The two sides of a tall drawer chest stand 716 mm apart and need a tie a little above mid-height, hidden behind the drawer fronts. The drawers run on ball slides, which allow the sides to spread by no more than 0.4 mm in all.

The tie has to pass between two drawer boxes. The lower one ends 711 above the floor and the upper one starts at 762. The drawer fronts reach 21 behind the case's front face.

Each side carries a headed bolt for a 15 mm cam (34 reach) at 743.5 high and 92 behind the front face, and an 8 mm dowel at 739 high and 74 behind it, standing out 19. The customer locks the joint from above with a screwdriver. No drawer rests on the tie. Quantity: 20,000 a year.

What matters here is an exact length and two tight ends. I use a pine bar sawn to 716 mm, with the grain along the pull, bored on face and ends and painted.

It lies flat, 42 wide and 24 thick. In the 51 mm between the drawer boxes that leaves 16 below and 11 above. The width is there for the joint: bolt and dowel sit 18 mm apart, and about 6 mm of wood remains outside the cam and outside the dowel.

Each end has an 8 mm bore for the bolt, 7.5 below the upper face, leading to a cam bore 15 across and 12 deep. The cam bore leaves 12 mm of wood under it. The dowel hole is 20 deep in the middle of the thickness and stops short of the cam. The cam draws the end tight against the side, so the rail's length sets the width. Long edges have a 1 mm radius.

The part in CadQuery (millimetres):

```python
"""Cross rail, as it lies in the chest: x runs to the right, y to the rear, z up.

The origin is the middle of the upper face, 751 above the floor and 85 behind the case's front face.
"""

import cadquery as cq

WIDTH = 780
POST = 32
RAIL_H = 42
RAIL_T = 24
EASE = 1  # radius on the long edges that a hand meets
INSIDE = WIDTH - 2 * POST
CAM_D = 15
CAM_BORE = 12
CAM_AXIS = 7.5
CAM_BACK = 34
EDGE_BORE = 8
DOWEL_D = 8
DOWEL_DEPTH = 20
RAIL_CAM, RAIL_DOWEL = 7, -11  # from the rail's centre line
BOTH = (-1, 1)  # left and right

rail = (
    cq.Workplane("XY", origin=(0, 0, -RAIL_T / 2))
    .box(INSIDE, RAIL_H, RAIL_T)
    .edges("|X")
    .fillet(EASE)
)

# Bores for cams in the board's face
cams = (
    cq.Workplane("XY")
    .pushPoints([(s * (INSIDE / 2 - CAM_BACK), RAIL_CAM) for s in BOTH])
    .circle(CAM_D / 2)
    .extrude(-CAM_BORE)
)
rail = rail.cut(cams)

# Bores for their bolts and dowels in its ends
for s in BOTH:
    end = cq.Workplane("YZ", origin=(s * INSIDE / 2, 0, 0))
    bolt = end.center(RAIL_CAM, -CAM_AXIS).circle(EDGE_BORE / 2).extrude(-s * CAM_BACK)
    dowel = (
        end.center(RAIL_DOWEL, -RAIL_T / 2)  # in the middle of the thickness
        .circle(DOWEL_D / 2)
        .extrude(-s * DOWEL_DEPTH)
    )
    rail = rail.cut(bolt).cut(dowel)

result = rail
```
